- Window of the sliding front gate of a moulding machine. The operator watches the mould through it; it must stop spat plastic and a person leaning on it.
- Datum: lower edge of the opening in the gate's sheet, and the right edge of its upper part, seen from outside.
- Opening: 941 mm high, 817 mm wide at the bottom and 1006 mm at the top, with the slope on the left. Its lowest 300 mm are 41 mm narrower on the right.
- The pane sits on the inside of the sheet, without holes.
- Handle screws lie 43 mm right of the datum edge, with 14 mm heads.
- Fixed panels pass 27 mm behind the sheet as the gate slides.
- 150 a year.

Spat plastic and a leaning person call for a tough pane, so I choose polycarbonate rather than acrylic or glass. At 5 mm thick, it leaves 22 mm to the panels that pass behind it.

The pane is bonded to the inside of the sheet. A push from outside therefore loads the bond, and it needs width: the pane overlaps the opening by 18 mm on the right, 19 mm at the top, 22 mm at the bottom and at least 27 mm on the left. The right edge still stays 18 mm short of the screw heads.

I don't copy the opening's step. The outline is a plain four-sided shape, 880 mm wide below, 1055 mm above and 983 mm high, with 20 mm corner radii. A router cuts it from flat sheet in one pass, and no inside corner is left where a crack could start.

The part in FreeCAD (millimetres):

```python
"""Gate pane, seen from outside: x = 0 lies 88 right of the datum edge, y = 0 lies 58 below the opening's lower edge, and z = 0 is the outer face of the gate's sheet, with z pointing outward."""

import math
import FreeCAD as App
import Part
from FreeCAD import Vector

SKIN = 2  # guard and cabinet sheet
CREASE_Z = 925
GUARD_Z1 = 1988
BAND_Y = -595
BROW_Y = -770
LEAN = (BAND_Y - BROW_Y) / (GUARD_Z1 - CREASE_Z)
PANE = 5


def on_gate(corners):
    """Corners (x, z) as they lie in the gate's leaning face."""
    return [(x, (z - CREASE_Z) * math.hypot(1, LEAN)) for x, z in corners]


corners = on_gate([(-950, 960), (-70, 960), (-70, 1930), (-1125, 1930)])
points = [Vector(x, y, -SKIN - PANE) for x, y in corners]
pane = Part.Face(Part.makePolygon(points + points[:1])).extrude(Vector(0, 0, PANE))

# The upright edges are the only ones centred at half the thickness
uprights = [e for e in pane.Edges if abs(e.CenterOfMass.z + SKIN + PANE / 2) < 0.01]
result = pane.makeFillet(20, uprights)
Part.show(result)
```
